Two neighbouring high-voltage coils of an oil-filled 10 kV transformer face each other over a core window, and we need the piece that holds their long sides off the yoke, below them and, turned over, above them. From the plane midway between the coils, their flat ends reach from 6 to 38 mm on each side and lie 12 mm from the pressboard that covers the yoke; on one side only, a cured glass band 1.5 mm thick crosses this pressboard from 16 to 46 mm, and the upper pieces are pushed in along it from front or rear. Each coil weighs about 170 kg, the oil reaches 100 °C, and 2,400 pieces are needed a year.

The piece has to insulate, stay firm in hot oil and fill a 12 mm gap that has a step in its floor. Densified wood does this as a plain block of 86 × 50 × 12 mm, sawn from stock and routed on one face.

It reaches 43 mm to each side of the midplane, 5 mm past the far edges of the coils' ends, so one block carries both coils. Even if it held a whole coil alone, 170 × 9.81 N on 32 × 50 mm would be only 1.0 MPa.

On a flat underside the block would rock on the glass band. A rebate 1.5 mm deep and 28 mm long takes the band and ends 1 mm beyond its edge, so the block bears on band and pressboard alike. The rebate runs across the full 50 mm, which lets the upper blocks slide in along a band that is already cured.

The part in build123d (millimetres):

```python
"""Window spacer. It lies on a yoke's shield and carries two HV coils; the yoke's band passes under its rebate."""

from build123d import *

STANDING = (Align.CENTER, Align.CENTER, Align.MIN)
LIMB_PITCH = 312
WINDOW_H = 710
LINER_T = 3
BAND_W = 30
YOKE_BAND_X, YOKE_BAND_T = 125, 1.5
WINDING_H, END_RING_H = 640, 20  # the copper, and the insulation beyond each of its ends
COIL_H = WINDING_H + 2 * END_RING_H
SPACER_L = 86
SPACER_W = 50
SPACER_T = (WINDOW_H - COIL_H) / 2 - LINER_T
SPACER_REBATE = YOKE_BAND_X + BAND_W / 2 + 1 - (LIMB_PITCH - SPACER_L) / 2

with BuildPart() as p:
    Box(SPACER_L, SPACER_W, SPACER_T, align=STANDING)
    with Locations(((SPACER_REBATE - SPACER_L) / 2, 0)):
        Box(SPACER_REBATE, SPACER_W, YOKE_BAND_T, align=STANDING, mode=Mode.SUBTRACT)

result = p.part
```
